A mower's front beam slides and rolls on a Ø16 pin. This part holds the pin's rear bush on the chassis and backs the buffer that ends the slide. The datum is the pin's axis, at the part's front face.

- Bush: Ø18 outside, 11 mm long behind a Ø24 × 1 flange, pressed in from the rear.
- Buffer: a foam ring, 17 × 26 × 12 mm, bonded to the front face round the pin.
- Chassis: four plastic bosses, their tops 12 mm below the axis, 18 mm to each side, 6 and 18 mm behind the datum. They are cored for 4.2 mm thread-forming screws, driven from above.
- Loads in a corner collision: 230 N to the rear through the buffer and 370 N sideways through the bush.
- Length available: 30 mm.
- Inside the closed case; some condensation.
- 8,000 pieces are needed each year.

Every feature except the screw holes runs along the pin, so one extruded profile, sawn to length, gives the whole shape. Aluminium 6063-T6 extrudes well and needs no coating inside the case.

The profile is a 26 mm wide body on a 45 mm wide foot. The body matches the buffer's diameter and leaves 4 mm of metal beside the bush and 3 mm below it. The foot is 6 mm thick and sets the axis 12 mm above the bosses. Its flanges leave the screws open from above.

Sideways, 370 × 12 / 36 = 123 N pulls on two screws. The rearward 230 N tips the block over its rear edge and adds about 70 N to each front screw.

A length of 24 mm puts both screw pairs 6 mm from an end and gives the bush full support. The bore is reamed to Ø17.97, a light press fit for the bush. The four screw holes are Ø4.6.

The model, in CadQuery:

```python
"""Pin bearing block. The pin's rear bearing. It makes the guide so long that a bump on the beam's corner doesn't jam it.

The origin is on the pin's axis, halfway along the block. z runs to the rear and y up, so the front face is at z = -12.
"""

import cadquery as cq

BIG = (4.2, 16, 3.3, 4.6, 9)
PIVOT_BUSH = (16, 18, 12, 24)
CLAMP_L = 24
CLAMP_FOOT = 45
CLAMP_BODY = 26
CLAMP_Z = (-12, -6, 15)
CLAMP_HOLES = (6, 18)

CLAMP = [(-CLAMP_FOOT / 2, CLAMP_Z[0]), (CLAMP_FOOT / 2, CLAMP_Z[0]), (CLAMP_FOOT / 2, CLAMP_Z[1]), (CLAMP_BODY / 2, CLAMP_Z[1]), (CLAMP_BODY / 2, CLAMP_Z[2]),
         (-CLAMP_BODY / 2, CLAMP_Z[2]), (-CLAMP_BODY / 2, CLAMP_Z[1]), (-CLAMP_FOOT / 2, CLAMP_Z[1])]
BLOCK_BORE = PIVOT_BUSH[1] - 0.03


def footed_block(bore):
    body = cq.Workplane("XY").polyline(CLAMP).close().extrude(CLAMP_L / 2, both=True)
    body = (
        body.edges("|Z")
        .filter(lambda e: abs(e.Center().x) < CLAMP_FOOT / 2 - 1 and abs(e.Center().y - CLAMP_Z[1]) < 0.01)
        .fillet(0.8)
    )
    body = body.edges("|Z and >Y").fillet(7)
    body = body.edges("|Z and (<X or >X)").fillet(0.5)
    body = body.cut(cq.Workplane("XY").circle(bore / 2).extrude(CLAMP_L / 2, both=True))
    foot_holes = (
        cq.Workplane("XZ", origin=(0, CLAMP_Z[1], 0))
        .rarray(2 * CLAMP_HOLES[1], 2 * CLAMP_HOLES[0], 2, 2)
        .circle(BIG[3] / 2)
        .extrude(CLAMP_Z[1] - CLAMP_Z[0])
    )
    return body.cut(foot_holes)


result = footed_block(BLOCK_BORE)
```
